A toy robot's arms stand off its body, splayed by 20°, and something has to hold them there. Two of these pieces lie one on the other at each shoulder, 8 mm apart in height, so we need 200,000 a year for left and right together.

Measured outward from the robot's middle (x) and back from the mid-plane of its upright chest frame (y), upright pins with 4.8 mm shanks pass through at:
- body: x = 40, y = 16, 32, 40 and 48 (those at 32 and 40 reach the lower layer only)
- arm: (60, 24) and (54.5, 39.0)

The pins' collars are 5.9 mm across and 1.6 mm thick, and those of the other four pins sit between the layers. One end of every pin lies in the lower layer, where its sprung lip, 5.3 mm across, catches 0.8 mm inside the face. The arm weighs about 50 g and hangs mostly ahead of its two pins. Children will knock it and drop the whole toy. Assembly is by hand.

The arm's half newton is small; what matters is that its two pins keep their angle when it is knocked. A single bar out to each pin could twist, so I join both pins in a closed loop: from the body bar at y = 24 out to (60, 24), back to (54.5, 39.0) and in again to y = 40.

All bars are 7.4 mm wide. The thickness is 7.8 mm, which leaves 0.2 mm between the layers. The body bar carries five holes at 8 mm pitch, one of them spare. Three more holes, one in each bar of the loop, core these out.

I choose injection-moulded ABS for toughness. The part is parted in the middle and every hole is recessed at both ends, so it can be turned over. One mould then serves both shoulders, and no hole needs a slide.

CAD program (CadQuery, mm):

```python
"""Shoulder brace."""

import math
import cadquery as cq

PITCH = 8
PLAY = 0.2  # between neighbouring pieces, and of an axle in its hole
DRAFT = 1
HOLE = 4.9
RECESS, RECESS_DEPTH = 6.2, 0.8
BEAM_W, BEAM_T = 7.4, 7.8
RAIL_X = 40
ARM_SPLAY = 20
ARM_BRACE, ARM_BRACE_PINS = (60, 24), (60, 76)

splay = math.radians(ARM_SPLAY)
brace_l = ARM_BRACE_PINS[1] - ARM_BRACE_PINS[0]
BRACE_REAR = (ARM_BRACE[0] - brace_l * math.sin(splay), ARM_BRACE[1] + brace_l * math.cos(splay))

half_t = BEAM_T / 2
lean = half_t * math.tan(math.radians(DRAFT))


def pin_hole():
    """The system's hole along z, with a recess for a pin's collar or lip and a lead-in at each end."""
    r, floor = HOLE / 2, BEAM_T / 2 - RECESS_DEPTH
    mouth = [(r, floor - 0.2), (r + 0.1, floor), (RECESS / 2 - 0.1, floor), (RECESS / 2 + 0.03, floor + 1.3), (0, floor + 1.3)]
    far = [(a, -z) for a, z in reversed(mouth)]
    return cq.Workplane("XZ").polyline(far + mouth).close().revolve(360, (0, 0, 0), (0, 1, 0))


# the straight bar along the rail
rail = (
    cq.Workplane("XY")
    .center(RAIL_X, 32)
    .slot2D(32 + BEAM_W, BEAM_W, 90)
    .extrude(half_t, taper=DRAFT)
)

# the arm brace, rooted inside the bar
root = 0.15
arm = (
    cq.Workplane("XY")
    .polyline([
        (RAIL_X + 2, 24),
        ARM_BRACE,
        BRACE_REAR,
        (RAIL_X + root * (BRACE_REAR[0] - RAIL_X), 40 + root * (BRACE_REAR[1] - 40)),
    ])
    .close()
    .offset2D(BEAM_W / 2)
    .extrude(half_t, taper=DRAFT)
)

# the window between the bars, narrowest in the middle plane
window = (
    cq.Workplane("XY", origin=(0, 0, -half_t))
    .polyline([(RAIL_X, 24), ARM_BRACE, BRACE_REAR, (RAIL_X, 40)])
    .close()
    .offset2D(-(BEAM_W / 2 - lean))
    .extrude(half_t, taper=DRAFT)
    .mirror("XY", union=True)
)

holes = [(RAIL_X, 16 + k * PITCH) for k in range(5)]
holes += [(50, 24), ARM_BRACE, BRACE_REAR, (47.3, 39.5), (57.3, 31.5)]
pin = pin_hole().val()
pins = cq.Workplane("XY").pushPoints(holes).eachpoint(lambda loc: pin.moved(loc))

result = rail.union(arm).mirror("XY", union=True).cut(window).cut(pins)
```
